Slag grains on the running rail would lift the wheels of our cutting bridge. Each end of the guided truck therefore needs a piece that clears the rail ahead of it. The rail is bright steel, 20 wide; datum is the middle of its top. The truck's end wall has two M5 threads at 8 either side, 35 above the datum. Below them is an opening for the rail, 30 wide, that ends 3 above the datum.

Side rollers hold the truck in line with the rail, but its end can dip by 0.25 before a stop catches it. The gap to the rail must be set on assembly, as welded housings vary by half a millimetre. The piece must never score the rail. Two per machine, 60 a year.

The gap decides how well it clears and whether it touches. I leave 0.4 over the rail and 0.4 at each side: more than the 0.25 dip, yet small enough to push off grains that would lift a wheel noticeably.

The material is 3 mm brass, laser-cut. If it does touch, it wears before the steel rail does. The plate is 36 x 50 and covers the top of the 30 mm opening with 3 to spare on either side. Its notch straddles the rail, and two legs reach 4 below the rail's top, so dirt on the upper edges goes as well.

The holes are 6.5 for M5 screws. That gives 0.75 of play in every direction, enough to set the gap on a housing that is half a millimetre out.

The part in CadQuery (millimetres):

```python
"""Main scraper."""

import cadquery as cq

RAIL_W = 20
SCRAPER, SCRAPER_SCREW_X, SCRAPER_SCREW_Z, SCRAPER_LAP, SCRAPER_GAP = (36, 50, 3), 8, 35, 4, 0.4

side_gap = SCRAPER_GAP

w, h, t = SCRAPER
scraper = (
    cq.Workplane("XY")
    .box(w, h, t, centered=(True, True, False))
    .translate((0, h / 2 - SCRAPER_LAP, 0))
    .edges("|Z")
    .fillet(2)
)
scraper = (
    scraper.faces(">Z")
    .workplane(origin=(0, 0, 0))
    .moveTo(0, -SCRAPER_LAP)
    .rect(RAIL_W + 2 * side_gap, 2 * (SCRAPER_LAP + SCRAPER_GAP))
    .cutThruAll()
)
scraper = (
    scraper.faces(">Z")
    .workplane(origin=(0, 0, 0))
    .pushPoints([(x, SCRAPER_SCREW_Z) for x in (-SCRAPER_SCREW_X, SCRAPER_SCREW_X)])
    .hole(6.5)
)

result = scraper
```
